Background: each mop of a cleaning robot hangs on a plastic carrier that slides up and down on two upright pins, 44 mm apart. Heights are from the top of the plastic boss that holds the pin.

- The boss is 8.6 mm across and offers up to 7.5 mm of depth.
- The carrier's guide is 22 mm long. At the bottom it covers heights 0 to 22; it rises by 10.8 mm and must be stopped there.
- The lift motor finds that end by stalling. It pulls with up to 48 N, 22 mm beside the pins' plane and 3 mm farther out than one pin.
- The mop's drive twists the carrier with up to 0.6 N m, at any height.
- There is free room up to height 45.
- Dirty water drips nearby, and nobody will oil the pins.
- Each robot takes four, which makes 800,000 a year.

The carrier needs a smooth rail, a firm root and an upper stop, and one headed pin gives all three. Cold heading forms it from steel wire almost without waste, which matters at 800,000 a year. Zinc plating protects it from drips.

The shank is 4 mm thick. A twist of 0.6 N m across 44 mm puts 13.6 N on each pin. With the carrier raised, its middle stands 21.8 mm above the boss, so the pin bends with 297 N mm, or 47 MPa. Stalling bends each pin with half of 48 N × 22 mm, or 84 MPa. Steel takes both.

The head's underside stands at height 32.8, exactly where the raised guide ends, so no separate stop is needed. At 6.8 mm across it overlaps the guide by 1.4 mm all round.

The lower end goes 5.7 mm into the boss. It is tapered to start straight, and must hold against the stalled lift, which pulls almost wholly on the nearer pin, with about 51 N. A smooth end can't be trusted to: a smooth press fit in plastic slackens with time. So the 4.5 mm above the taper has six rolled rings, 4.05 mm over their crests and 3.95 mm between them, each with a square shoulder facing up, against the pull. They bite in the boss's bore of 3.97 mm, where 51 N is only 0.9 MPa of shear and 18 MPa on the shoulders, and still pass through the guide's bore of 4.1 mm, by which the pin goes in.

The model, in build123d:

```python
"""Guide pin. z counts from the floor under the robot; the boss's top, height 0 in the brief, lies at z = 35.7."""

import math
from build123d import *

MOP_LIFT = 10
CARRIER_Z = 36.5
GUIDE_LONG = 22
ADD = Mode.ADD


def outline(*corners):
    """A polygon; a third number rounds its corner."""
    spots, ends, edges = [Vector(c[0], c[1]) for c in corners], [], []
    for k, corner in enumerate(corners):
        here, r = spots[k], corner[2] if len(corner) > 2 else 0
        back, on = (spots[k - 1] - here).normalized(), (spots[(k + 1) % len(spots)] - here).normalized()
        half = math.radians(back.get_angle(on)) / 2
        ends.append((here + back * (r / math.tan(half)), here + (back + on).normalized() * (r / math.sin(half) - r), here + on * (r / math.tan(half))) if r else (here, None, here))
    for k, (start, middle, end) in enumerate(ends):
        if (ends[k - 1][2] - start).length > 1e-6:
            edges.append(Edge.make_line(ends[k - 1][2], start))
        if middle is not None:
            edges.append(Edge.make_three_point_arc(start, middle, end))
    return Face(Wire(edges))


def turned(*corners, mode=ADD):
    """Revolves an outline of (r, z) about z."""
    return revolve(Plane.XZ * outline(*corners), Axis.Z, mode=mode)


GUIDE_HEAD = CARRIER_Z + GUIDE_LONG + MOP_LIFT
RINGS = [(r, CARRIER_Z - 6 + 0.75 * (k + end)) for k in range(6) for end, r in enumerate((1.975, 2.025))]  # they grip the boss, and pass the guide's bore of 4.1
GUIDE_PIN = [(0, CARRIER_Z - 6.5), (1.7, CARRIER_Z - 6.5), *RINGS, (2, CARRIER_Z - 1.5), (2, GUIDE_HEAD), (3.4, GUIDE_HEAD), (3.4, GUIDE_HEAD + 1.3), (3.1, GUIDE_HEAD + 1.6), (0, GUIDE_HEAD + 1.6)]

with BuildPart() as pin:
    turned(*GUIDE_PIN)

result = pin.part
```
